Folded flat on the back of a 1.3 kg instrument, this prop swings out 65° to lean it on a bench, with up to 15 N across its foot in the opening direction; 4,000 a year, −10 to +50 °C. Measured from the hinge axis, which lies 3.1 mm behind the case's back, 2.5 mm pins pass through pairs of lugs whose facing sides are at x ±71.15 and ±85.35, pockets of the same width at the mouth, whose sides close in by 0.5° each, run up to 18 mm above the axis, and at 65° a land 7 mm wide in each meets a face 2.75 mm from the axis. The pocket sides have catches for bumps 14.5 mm above the axis and 1.4 mm towards the case, between x ±66 the back carries screws and a grip from 28 to 59 mm below the axis and more screw bosses from 80 mm, and nothing may stand more than 6 mm off the back.

The prop must carry load, click in two positions and lie flat, which one PC-ABS moulding can do. It is a U-shaped hoop 5.5 mm thick, with legs 13.5 mm wide and a foot 78 mm below the axis, 2 mm short of the screw bosses.

Heels rise 16 mm above the axis and land in the pockets, so the load goes into the stop and not into the catches. Legs and foot are hollowed to 2.2 mm walls from the case side. The hollow ends 20 mm below the axis, where 15 N gives 435 N·mm in each leg and about 15 MPa.

Slits 1.2 mm wide free a pawl 1.7 mm thick on each side of each heel. Its 0.85 mm bump must pass a gap of 0.35 mm at the pocket's mouth and 0.26 mm by the open catch, 10 mm down, so the pawl bends up to 0.59 mm. Over 12 mm that is a strain of 3 × 0.59 × 1.7 / (2 × 12²) = 1.0%, which PC-ABS stands repeatedly. The bumps are cones, so they ride out under a pull at the foot.

The part in CadQuery (millimetres):

```python
"""Stand, folded. x runs across from the case's middle, y from its front to its back, and z up; the hinge axis lies at y 61.1, z 100."""

import cadquery as cq

DEPTH = 58
DRAFT = 1
RIB_DRAFT = 0.5
STAND_AXIS, STAND_X, STAND_LOW, STAND_BAR, STAND_T = (DEPTH + 3.1, 100), (71.5, 85), 22, 7.5, 5.5
STAND_PIN = (2.5, 24)
HEEL = 16
PAWL_T = 1.7
PAWL_ROOT = 2.5
SLIT_W = 1.2
SLIT_R = 0.5
BUMP_AT = (-1.4, 14.5)
BUMP_R = 1.2
BUMP_H = 0.85
LEG_SIDES = [(side, x, way) for side in (-1, 1) for x, way in zip(STAND_X, (-1, 1))]  # a pawl and a lug stand at each

(y, z), (inner, outer) = STAND_AXIS, STAND_X


def hoop(inset, top):
    """The front view (x, z) of the U-shaped hoop, drawn at the stand's face towards the case."""
    out_x, in_x = outer - inset, inner + inset
    low, bar = STAND_LOW + inset, STAND_LOW + STAND_BAR - inset
    out_r, in_r = 9 - inset, 4 + inset
    return (
        cq.Workplane("XZ", origin=(0, y - STAND_T / 2, 0))
        .moveTo(-out_x, top)
        .lineTo(-out_x, low + out_r)
        .tangentArcPoint((out_r, -out_r))
        .lineTo(out_x - out_r, low)
        .tangentArcPoint((out_r, out_r))
        .lineTo(out_x, top)
        .lineTo(in_x, top)
        .lineTo(in_x, bar + in_r)
        .tangentArcPoint((-in_r, -in_r))
        .lineTo(-in_x + in_r, bar)
        .tangentArcPoint((-in_r, in_r))
        .lineTo(-in_x, top)
        .close()
    )


stand = hoop(0, z + HEEL).extrude(-STAND_T, taper=DRAFT)
stand = stand.cut(hoop(2.2, z - 20).extrude(-(STAND_T - 2.2), taper=DRAFT))

slits = [(side * (x - way * (PAWL_T + SLIT_W / 2)), z + PAWL_ROOT + HEEL / 2) for side, x, way in LEG_SIDES]
stand = stand.cut(
    cq.Workplane("XZ", origin=(0, y + STAND_T / 2, 0))
    .pushPoints(slits)
    .rect(SLIT_W - 2 * SLIT_R, HEEL - 2 * SLIT_R)
    .offset2D(SLIT_R)
    .extrude(STAND_T, taper=RIB_DRAFT)
)

for side, x, way in LEG_SIDES:
    bump = cq.Solid.makeCone(
        BUMP_R + 0.1,
        BUMP_R - BUMP_H,
        BUMP_H + 0.1,
        pnt=cq.Vector(side * (x - way * 0.1), y + BUMP_AT[0], z + BUMP_AT[1]),
        dir=cq.Vector(side * way, 0, 0),
    )
    stand = stand.union(cq.Workplane(obj=bump))

pin = cq.Workplane("YZ").center(y, z).circle(STAND_PIN[0] / 2 + 0.1).extrude(outer, both=True)

result = stand.cut(pin)
```
